This is the standing frame of a 10 g walking robot, 20 a year. It leans on the floor at 38.5° and slides on its feet, which should drag as little as possible. The datum is the floor line at mid-width: x across, y up the slope.

Two post fittings sit on the upper face at x = ±29.5, y = 80.5. Each seat is 4.8 mm wide and runs from y = 77.3 to 85. Below it a tenon 2.8 mm (x) by 4.0 mm (y) goes 4 mm deep, with a 1.5 mm radius at its root on the uphill side. A 1.2 mm pin crosses each tenon along x, 2 mm below the seat.

Four copper leads, 0.2 mm thick, are wound on near y = 25, at about x = ±6, 29 and -31, and pull up to 3.9 N each. A clip-on weight with a 2.3 mm mouth goes near the middle at y = 30. A blocked arm tips its post downhill with 180 N mm. The feet should span at least 55 mm.

Everything lies in one plane, so I cut the frame in one piece from 4 mm acrylic sheet by laser. That puts both mortises in register without a jig. The sheet matches the tenon's depth.

Struts, diagonals and crossbar are all 2.3 mm wide, which suits the weight's mouth and gives the copper a bar to wind on. The crossbar lies at y = 25, where the leads arrive. The outer feet stand 61.4 mm apart, with a narrow toe between them.

Each post lands on a block of 7.4 x 8.5 mm. The mortise is 3.0 x 4.2 mm, which leaves two cheeks of 2.2 mm. With the pin hole taken off, they bear 180 / 11.4 = 16 MPa, well within acrylic's strength. The mortise's uphill edge is bevelled 1.4 mm to clear the tenon's root radius. The pin holes are drilled 2 mm below the upper face, since that is where the fittings seat. The feet are polished and dipped in PTFE paint so that they slide.

CAD program (CadQuery, mm):

```python
"""Truss."""

import cadquery as cq

RIGHT, LEFT = 1, -1
SIDES = (RIGHT, LEFT)
SHEET = 4.0
TRUSS_LENGTH = 85.0
BAR = 2.3  # width of struts, diagonals and crossbar
FOOT_X = 30.7  # middle of an outer foot
CROSSBAR_Y = 25.0
DIAGONAL_LEVEL = 2.6  # a diagonal's width, measured along the crossbar
TOE, TOE_TAPER = 1.6, 20.0  # the centre foot's tip, wider than 1.1 for the laser
BLOCK_X, BLOCK_WIDTH, BLOCK_LENGTH = 29.5, 7.4, 8.5
MORTISE_WIDTH, MORTISE_LENGTH = 3.0, 4.2  # long for a strong tenon, and wider than 2.2 for the laser
ROOT_Y = 80.5  # mortise and root pin
ROOT_DEPTH = 2.0  # of the root pin, from the upper face where the socket sits, whatever the sheet's true thickness
LEAD_IN = 0.3  # at the mouths of sockets and pin holes and on pins and tenons
TENON_PLAY = 0.2
TENON_ROOT = 1.5  # radius from the tenon's front into the sleeve, on the side that the wires put in tension
MORTISE_BEVEL = TENON_ROOT - TENON_PLAY / 2  # room for that radius, under the sleeve
PIN_HOLE = 1.25
BLOCK_Y = TRUSS_LENGTH - BLOCK_LENGTH
BLOCK_OUTER, BLOCK_INNER = BLOCK_X + BLOCK_WIDTH / 2, BLOCK_X - BLOCK_WIDTH / 2


def truss_sheet():
    strut = [(FOOT_X - BAR / 2, 0), (FOOT_X + BAR / 2, 0), (BLOCK_OUTER, BLOCK_Y), (BLOCK_OUTER - BAR, BLOCK_Y)]
    diagonal = [(-DIAGONAL_LEVEL / 2, CROSSBAR_Y), (DIAGONAL_LEVEL / 2, CROSSBAR_Y), (BLOCK_INNER + DIAGONAL_LEVEL, BLOCK_Y), (BLOCK_INNER, BLOCK_Y)]
    centre_foot = [(-TOE / 2, 0), (TOE / 2, 0), (BAR / 2, TOE_TAPER), (BAR / 2, CROSSBAR_Y), (-BAR / 2, CROSSBAR_Y), (-BAR / 2, TOE_TAPER)]
    return (
        cq.Workplane("XY")
        .moveTo(BLOCK_X, BLOCK_Y + BLOCK_LENGTH / 2)
        .rect(BLOCK_WIDTH, BLOCK_LENGTH)
        .extrude(SHEET)
        .polyline(strut)
        .close()
        .extrude(SHEET)
        .polyline(diagonal)
        .close()
        .extrude(SHEET)
        .moveTo(BLOCK_X, ROOT_Y)
        .rect(MORTISE_WIDTH, MORTISE_LENGTH)
        .cutThruAll()
        .mirror("YZ", union=True)
        .moveTo(0, CROSSBAR_Y)
        .rect(2 * FOOT_X, BAR)
        .extrude(SHEET)
        .polyline(centre_foot)
        .close()
        .extrude(SHEET)
    )


truss = (
    truss_sheet()
    .faces(">Z")
    .edges("|X")
    .filter(lambda edge: ROOT_Y < edge.Center().y < ROOT_Y + MORTISE_LENGTH)
    .chamfer(MORTISE_BEVEL)
)
for side in SIDES:
    pin_plane = cq.Plane(origin=(side * BLOCK_OUTER, ROOT_Y, SHEET - ROOT_DEPTH), xDir=(0, 1, 0), normal=(side, 0, 0))
    truss = truss.copyWorkplane(cq.Workplane(pin_plane)).cskHole(PIN_HOLE, PIN_HOLE + 2 * LEAD_IN, 90, depth=BLOCK_WIDTH)

result = truss
```
